Lid of the connection box on top of a servo motor; it also carries the two cable sockets. IP65, 5,000 a year. Datum: centre of the housing's flat, bare seat, x across, y to the rear, z up.

- Screws: M2.5 threads, 4.8 mm deep, at (±16, −24.3) and (±16, 22.3).
- Seal: a stack of gasket, base plate and gasket, 38 x 55 mm, 3 mm wide at the rim, to be squeezed to 3.1 mm and no further. Its four corners are notched out round the screws, outward of x = ±13.6 and beyond y = −21.6 and 19.6.
- Sockets: two, M12 x 1, with 1.5 mm O-rings under 15 mm hexagons, facing the rear at y = 36.5, flush with the motor's end. Their plugs are 20 mm across. Leads enter from inside.
- Inside: wires up to z = 22.5. A fin on the base, 17 mm high at y = 22, must stop a lid that is turned round.
- The motor's rear cover slides out beneath, up to z = 0.2.

Top limit: z = 35. The lid must be earthed.

Hood, screw feet and socket block in one die casting leave no joint to seal between them. I take A380 with walls of 2 to 3 mm, and a slide in the die for the rear.

Four feet stand on the bare seat, metal on metal. They set the 3.1 mm for the gaskets whatever the screws' torque, and earth the lid. Notches bring the screw heads down to z = 8, outside the seal.

The roof is at 25 mm, with 23 mm of room below it. The front is upright to 13.3 mm and then slopes back. At 22 mm from the centre only about 15.4 mm are free under that slope, so a reversed lid lands on the 17 mm fin.

The socket block is eight-sided, 42 mm wide, from z = 7 to 26.5, and leaves the cover free to slide out. The sockets sit 21 mm apart, enough for both plugs. Each has a 13 mm bore for its O-ring. The 6 mm lead holes lie further in, at x = ±8.5, clear of the screw notches. A cored pocket between the sockets avoids a thick lump of metal.

The model, in FreeCAD:

```python
"""Box lid."""

import math
import FreeCAD as App
import Part
from FreeCAD import Vector

DRAFT = 1.5
CORE_DRAFT = 3
LENGTH = 258
HOUSING_END = 249  # seam to the rear shield
SCREW_HOLE = 2.9
GLAND_W = 2
BOX_W, BOX_L, BOX_H = 38, 55, 25
BOX_Z = HOUSING_END - BOX_L / 2
GASKET_GAP = 0.8
GASKET_WEB = 3
BASE_T = 1.5
RIM = BASE_T + 2 * GASKET_GAP
BROW_H, SLOPE_L, ROOF_R, LID_WALL = 13.3, 12.5, 7, 2
NOTCH_X, NOTCH_FRONT, NOTCH_REAR, NOTCH_H, NOTCH_R = 13, -21.6, 19.6, 8, 2
LID_SCREWS = [(x, y) for x in (-16, 16) for y in (-24.3, 22.3)]
FOOT_X, FOOT_FRONT, FOOT_REAR, FOOT_R = 13.8, -21.8, 19.8, 1.2  # the lid's corners stand on the housing, metal on metal
BLOCK_W, BLOCK_Y, BLOCK_END, BLOCK_LOW, BLOCK_TOP = 42, 25.5, LENGTH - BOX_Z, 7, 26.5
BLOCK_CUT_TOP, BLOCK_CUT_LOW = 5, 3
SOCKET_X, SOCKET_H, SOCKET_D, SOCKET_THREAD, SOCKET_DEPTH = 10.5, 16.5, 12, 7.5, 9  # M12 x 1, with room for a spanner and for two plugs of 20
SOCKET_WAY, SOCKET_WAY_X = 6, 8.5  # the leads' holes lie further in, clear of the screw notches
SOCKET_GLAND, SOCKET_EDGE = 13, 0.3  # bore for each socket's O-ring
CORE_SLOT, CORE_DEPTH = (15, 3.4), 7  # cored pocket between the sockets
PILLAR_X, PILLAR_FRONT, PILLAR_REAR = 11, -19, 17  # the room between the lid's screw pillars
XZ = App.Rotation(Vector(1, 0, 0), 90)
YZ = App.Rotation(Vector(1, 1, 1), 120)


def tan(angle):
    return math.tan(math.radians(angle))


def outline(corners, inset=0, z=0):
    """A closed wire through corners (x, y) or (x, y, radius), moved inwards by inset."""
    points = [Vector(c[0], c[1], z) for c in corners]
    radii = [c[2] if len(c) > 2 else 0 for c in corners]
    if sum(a.x * b.y - a.y * b.x for a, b in zip(points, points[1:] + points[:1])) < 0:
        points.reverse()
        radii.reverse()
    bends = []
    for i, point in enumerate(points):
        u = (point - points[i - 1]).normalize()
        v = (points[(i + 1) % len(points)] - point).normalize()
        turn = u.x * v.y - u.y * v.x
        corner = point + (v - u) * (inset / turn)
        radius = radii[i]
        if radius:
            radius -= math.copysign(inset, turn * inset)  if inset else 0
            reach = radius * math.tan(math.acos(u.dot(v)) / 2)
            centre = corner + (v - u) * (radius / abs(turn))
            middle = centre + (corner - centre).normalize() * radius
            bends.append((corner - u * reach, middle, corner + v * reach))
        else:
            bends.append((corner, None, corner))
    edges = []
    for (start, middle, end), following in zip(bends, bends[1:] + bends[:1]):
        if middle is not None:
            edges.append(Part.Arc(start, middle, end).toShape())
        edges.append(Part.LineSegment(end, following[0]).toShape())
    return Part.Wire(edges)


def prism(corners, height, taper=0, base=Vector(), rotation=App.Rotation()):
    """An outline raised by height, narrowing by taper, then placed."""
    if taper:
        top = outline(corners, abs(height) * tan(taper), height)
        solid = Part.makeLoft([outline(corners), top], True, True)
    else:
        solid = Part.Face(outline(corners)).extrude(Vector(0, 0, height))
    solid.Placement = App.Placement(base, rotation)
    return solid


def cross(half, length, neck, front, rear, radius):
    """Corners of a rectangle with its four corners notched out, for the screws."""
    side = [(neck, -length), (neck, front), (half, front), (half, rear), (neck, rear), (neck, length)]
    return [(x, y, radius) for x, y in side + [(-x, y) for x, y in reversed(side)]]


def hood(wall, draft, front_wall):
    """The lid's outer body, or the room at a wall's depth inside it: a rounded roof with a sloping front."""
    half, top, end, lean = BOX_W / 2 - wall, BOX_H - wall, BOX_L / 2 - front_wall, tan(draft)
    slope = (BOX_H - BROW_H) / SLOPE_L
    shift = wall * math.hypot(1, 1 / slope)  # of the sloping face, along y
    brow = BROW_H + max(front_wall - shift, 0) * slope
    roof = half - (top - RIM) * lean
    across = prism([(-half, RIM), (half, RIM), (roof, top, ROOF_R - wall), (-roof, top, ROOF_R - wall)],
                   2 * BOX_L, base=Vector(0, BOX_L, 0), rotation=XZ)
    along = prism([(-end, RIM), (end, RIM), (end - (top - RIM) * lean, top), (SLOPE_L - BOX_L / 2 + shift - wall / slope, top, 2),
                   ((brow - RIM) * lean - end, brow, 1)], 2 * BOX_W, base=Vector(-BOX_W, 0, 0), rotation=YZ)
    return across.common(along)


def lid_room():
    room = prism(cross(BOX_W / 2 + 2, BOX_L, PILLAR_X, PILLAR_FRONT, PILLAR_REAR, 1.5), BOX_H, DRAFT + 0.5, Vector(0, 0, RIM))
    return room.common(hood(LID_WALL, DRAFT + 0.5, GASKET_WEB))


def core_slot(inset, y):
    """The upright slot between the sockets, at y."""
    length, width = CORE_SLOT
    r, h = width / 2 - inset, (length - width) / 2
    low, high = SOCKET_H - h, SOCKET_H + h
    return Part.Wire([
        Part.Arc(Vector(r, y, high), Vector(0, y, high + r), Vector(-r, y, high)).toShape(),
        Part.LineSegment(Vector(-r, y, high), Vector(-r, y, low)).toShape(),
        Part.Arc(Vector(-r, y, low), Vector(0, y, low - r), Vector(r, y, low)).toShape(),
        Part.LineSegment(Vector(r, y, low), Vector(r, y, high)).toShape(),
    ])


def socket_block():
    half = BLOCK_W / 2
    side = [(half - BLOCK_CUT_LOW, BLOCK_LOW), (half, BLOCK_LOW + BLOCK_CUT_LOW), (half, BLOCK_TOP - BLOCK_CUT_TOP), (half - BLOCK_CUT_TOP, BLOCK_TOP)]
    block = prism([(*p, 1) for p in side] + [(-x, z, 1) for x, z in reversed(side)],
                  BLOCK_Y - BLOCK_END, DRAFT, Vector(0, BLOCK_Y, 0), XZ)
    # the front face leans with the draft
    low, high = BLOCK_LOW - 5, BLOCK_TOP + 5
    keep = prism([(BLOCK_Y + (low - BLOCK_LOW) * tan(DRAFT), low), (BLOCK_END + 5, low),
                  (BLOCK_END + 5, high), (BLOCK_Y + (high - BLOCK_LOW) * tan(DRAFT), high)],
                 2 * BLOCK_W, base=Vector(-BLOCK_W, 0, 0), rotation=YZ)
    core = Part.makeLoft([core_slot(0, BLOCK_END), core_slot(CORE_DEPTH * tan(CORE_DRAFT + 0.5), BLOCK_END - CORE_DEPTH)], True, True)
    return block.common(keep).cut(core)


def lid_casting():
    """The lid above its feet, before its holes: hood, screw notches and the eight-sided block for the sockets."""
    lid = hood(0, DRAFT, 0)
    for sign in (-1, 1):
        for y, way in ((NOTCH_FRONT, -1), (NOTCH_REAR, 1)):
            notch = [(-6, -6, NOTCH_R), (6, -6, NOTCH_R), (6, 6, NOTCH_R), (-6, 6, NOTCH_R)]
            lid = lid.cut(prism(notch, BOX_H, -DRAFT, Vector(sign * (NOTCH_X + 6), y + way * 6, NOTCH_H)))
    lid = lid.fuse(socket_block()).removeSplitter()
    return lid.cut(lid_room())


def foot_corners():
    """The corners of each of the lid's four feet."""
    return [[(side * FOOT_X, y, FOOT_R), (side * BOX_W / 2, y), (side * BOX_W / 2, way * BOX_L / 2), (side * FOOT_X, way * BOX_L / 2)]
            for side in (-1, 1) for y, way in ((FOOT_FRONT, -1), (FOOT_REAR, 1))]


SOCKET_SEATS = [Vector(x, BLOCK_END, SOCKET_H) for x in (SOCKET_X, -SOCKET_X)]  # power, feedback
SOCKET_WAYS = [Vector(x, BLOCK_END, SOCKET_H) for x in (SOCKET_WAY_X, -SOCKET_WAY_X)]
SOCKET_WAY_L = BLOCK_END - BOX_L / 2 + GASKET_WEB + 1.5
INWARD = Vector(0, -1, 0)

lid = lid_casting()
lid = lid.multiFuse([prism(corners, RIM) for corners in foot_corners()]).removeSplitter()
for x, y in LID_SCREWS:
    lid = lid.cut(Part.makeCylinder(SCREW_HOLE / 2, NOTCH_H, Vector(x, y, 0)))
for seat in SOCKET_SEATS:
    lid = lid.cut(Part.makeCone(SOCKET_GLAND / 2 + SOCKET_EDGE, SOCKET_GLAND / 2, SOCKET_EDGE, seat, INWARD))
    lid = lid.cut(Part.makeCylinder(SOCKET_GLAND / 2, GLAND_W, seat, INWARD))
    lid = lid.cut(Part.makeCylinder(SOCKET_D / 2, SOCKET_THREAD, seat, INWARD))
    lid = lid.cut(Part.makeCylinder((SOCKET_D - 1) / 2, SOCKET_DEPTH, seat, INWARD))
for way in SOCKET_WAYS:
    lid = lid.cut(Part.makeCylinder(SOCKET_WAY / 2, SOCKET_WAY_L, way, INWARD))

result = lid.removeSplitter()
Part.show(result)
```
